- Wanted: the pivot that joins the two levers of a pair of pliers, 50,000 a year.
- Datum: pivot axis Z, with z = 0 midway through the 11 mm head.
- Rear lever, z = −5.5 to 1: bore 9.00 mm; counterbore 12.00 mm from the outer face to z = −3.48; 0.3 mm chamfer where they meet. It must turn freely, with no more than 0.1 mm of play in any direction.
- Front lever, z = 1 to 5.5: hole 7.00 mm with a 0.3 mm chamfer at z = 1, and a 90° countersink to 9.00 mm at the outer face. It must not move on the pivot.
- Nothing may stand proud of either outer face.
- Load: 6.4 kN across the axis, passing from lever to lever at z = 1.
- Oiled once, at assembly. No machining afterwards, and only one hardening.

One lever must turn and the other must stay fixed, so this is a shouldered rivet. The 8.97 mm journal runs from z = −3.5 to 1, which is 4.5 mm against a bore of 4.48 mm. Its shoulder therefore seats on the front lever before the head can pinch the rear one, and 0.02 mm of end play remains.

The 11.97 mm head is 2 mm high, sits in the counterbore and gives the rear lever a second bearing on its rim. The 7 mm stem carries 6,400 / 38.5 = 166 MPa in shear. Its tail, drawn here as set, fills the countersink flush and needs no later machining. Fillets of 0.3 mm at the steps sit in the holes' chamfers.

The steps fall one way from the head, which suits cold heading. The wire is 42CrMo4, bought toughened to 30 HRC; only head and journal are induction hardened, then ground, so the tail can still be spread.

The model, in CadQuery:

```python
"""Rivet. As set: the rear lever turns on its journal and on its head's rim; its shoulder bears on the front lever's joint face,
and its tail fills the countersink, flush."""

import cadquery as cq

FRONT, REAR = 1, -1  # the two levers
HEAD_T = 11
LAP_Z = {FRONT: 1, REAR: -1}  # the joint face, in each lever's own frame: the rear lever is fitted turned over, so both faces meet at z = 1 here; the rear cheek, which a cut twists most, is the thicker one
PLAY = 0.03
STEM_D, SINK_D, JOURNAL_D, COUNTERBORE_D = 7, 9, 9, 12
RIVET_HEAD_H, RIVET_R = 2, 0.3  # the holes' chamfers lead the rivet in and clear its fillets


end, under, shoulder = HEAD_T / 2, RIVET_HEAD_H - HEAD_T / 2, LAP_Z[FRONT]
rim, journal, stem, sink = (COUNTERBORE_D - PLAY) / 2, (JOURNAL_D - PLAY) / 2, STEM_D / 2, SINK_D / 2
rivet = (
    cq.Workplane("XZ")
    .moveTo(0, -end)
    .lineTo(rim - RIVET_R, -end)
    .tangentArcPoint((rim, -end + RIVET_R), relative=False)
    .lineTo(rim, under)
    .lineTo(journal + RIVET_R, under)
    .tangentArcPoint((journal, under + RIVET_R), relative=False)
    .lineTo(journal, shoulder)
    .lineTo(stem + RIVET_R, shoulder)
    .tangentArcPoint((stem, shoulder + RIVET_R), relative=False)
    .lineTo(stem, end - sink + stem)
    .lineTo(sink, end)
    .lineTo(0, end)
    .close()
    .revolve(360, (0, 0, 0), (0, 1, 0))
)

result = rivet
```
